On a fixed axle of 4.98 mm diameter, two shielded ball bearings carry a small wheel. Their inner rings, 6 mm in outside diameter, must be held 13.5 mm apart while an end screw clamps the stack with about 830 N. The shields lie 0.3 mm below the rings' faces and turn with the wheel, as do three standoffs that leave a clear bore of 13 mm. Design what goes between the rings, for 1,800 pieces a year.

Only the inner rings may be touched, since anything that rubs a shield brakes the wheel. The part is therefore a plain tube whose ends are narrower than its body. The outside is 7 mm, and a 0.4 mm chamfer brings each end face down to 6.2 mm, just over the ring's 6 mm.

The bore is 5.1 mm, which slides over the 4.98 mm axle and leaves a 0.95 mm wall. The end face meets the ring between 5.1 and 6 mm diameter, an area of 7.8 mm². The clamp then presses with 830 / 7.8 = 106 MPa, well within what aluminium 6061-T6 bears.

It is turned and drilled on the bar, then faced to 13.5 mm. That length is the one that matters, because it sets the distance between the rings. Black anodising finishes it.

CAD program (CadQuery, mm):

```python
"""Bearing sleeve."""

import cadquery as cq

PLATE = 2  # each of the wheel's two discs, which the standoffs join
TRACK_Y = 90  # middle of the wheel; it cancels out of the sleeve's length
STANDOFF_L = 15
INNER_DISC_Y = TRACK_Y - STANDOFF_L / 2 - PLATE
OUTER_DISC_Y = TRACK_Y + STANDOFF_L / 2
FLANGE_W = 0.6  # flange on each bearing's outer ring
SHOULDER_D = 6.2  # what bears on an inner ring
FLANGE_GAP = 0.15  # short standoffs cannot preload the balls
INNER_BEARING_Y = INNER_DISC_Y + PLATE + FLANGE_GAP + FLANGE_W  # the flanges face each other between the discs
OUTER_BEARING_Y = OUTER_DISC_Y - FLANGE_GAP - FLANGE_W
SLEEVE_D, SLEEVE_BORE, SLEEVE_L = 7, 5.1, OUTER_BEARING_Y - INNER_BEARING_Y

result = (
    cq.Workplane("XY")
    .circle(SLEEVE_D / 2)
    .extrude(SLEEVE_L)
    .edges("%CIRCLE")
    .chamfer((SLEEVE_D - SHOULDER_D) / 2)  # clears the bearings' shields
    .faces(">Z")
    .workplane()
    .hole(SLEEVE_BORE)
)
```
